Job: insulate one side of a coil in a servo motor's stator, from the steel and from the next phase's coil in the same slot.

- Steel: 36 mm long. The slot runs from 11.4 to 15.3 mm from the motor's axis, beside a flank 1.5 mm from the tooth's centreline. Its middle plane lies 15 degrees from that centreline.
- Moulded insulators cap both ends of the tooth and have 1.5 mm of straight flank to lap.
- The coil, 56 turns of 0.314 mm wire, is wound after this part is in place, so the slot side must be open until then.
- Every tenth of a millimetre taken here is lost to copper.
- 1500 V AC to earth, class F resin cast round it afterwards.
- Two for each of twelve teeth: 2.4 million a year.

Thin film wastes the least slot room, so this is 0.125 mm PET, cut flat and folded hot into a channel. It is 39 mm long: the steel plus a 1.5 mm lap on the insulator at each end, which lengthens the path from wire to steel.

The channel lines the slot's inner end, the tooth's flank and the yoke. Two flaps stand open while the tooth is wound, then fold over the coil. The long flap goes underneath and the short one laps it by 1.5 mm, so the coil side is closed all round. The next coil has its own liner, and at least two films therefore part two phases.

The folds have an inside radius of one film thickness, which keeps the corners close to the steel. A play of 0.02 mm to the slot's middle plane lets the wound teeth close into a ring.

CAD program (build123d, mm):

```python
"""Slot liner. It closes right round one side of a coil, so that at least two films part two phases. Its flaps stand open while the tooth is wound, and are then folded shut."""

from math import cos, radians, tan
from build123d import *

SLOTS = 12
SHEET_T, LAYERS = 0.5, 72
CORE_L = SHEET_T * LAYERS
TOOTH_W = 3
SLOT_IN_X = 11.4
SLOT_OUT_X = 15.3
LINER_T, LINER_LAP, LINER_PLAY = 0.125, 1.5, 0.02  # the film laps the insulators at both ends, and itself over the coil
FLAP_UNDER = 1.1  # in films: the long flap lies so far under the short one
COIL_IN_X = SLOT_IN_X + LINER_T


def slope(degrees):
    return tan(radians(degrees))


def slot_side(x, films):
    """The y at x of a face that lies so many films inside the middle of the slot."""
    return x * slope(180 / SLOTS) - (LINER_PLAY + films * LINER_T) / cos(radians(180 / SLOTS))


def liner_path(inset):
    """A face of the liner, so many films inside its outer one: from the short flap round the coil to the end of the long flap, which lies under it."""
    x0, x1, back = SLOT_IN_X + inset * LINER_T, SLOT_OUT_X - inset * LINER_T, TOOTH_W / 2 + inset * LINER_T
    tip, tuck = COIL_IN_X + 2 * LINER_T + LINER_LAP, COIL_IN_X + 2 * LINER_T
    return [(tip, slot_side(tip, inset)), (x0, slot_side(x0, inset)), (x0, back), (x1, back), (x1, slot_side(x1, inset + FLAP_UNDER)), (tuck, slot_side(tuck, inset + FLAP_UNDER))]


outer, inner = liner_path(0), liner_path(1)
with BuildPart() as liner:
    with BuildSketch() as film:
        with BuildLine():
            Polyline(*outer, *reversed(inner), close=True)
        make_face()
        for path, radius in ((inner, LINER_T), (outer, 2 * LINER_T)):
            fillet([film.vertices().sort_by_distance((*corner, 0))[0] for corner in path[1:-1]], radius)
    extrude(amount=CORE_L / 2 + LINER_LAP, both=True)

result = liner.part
```
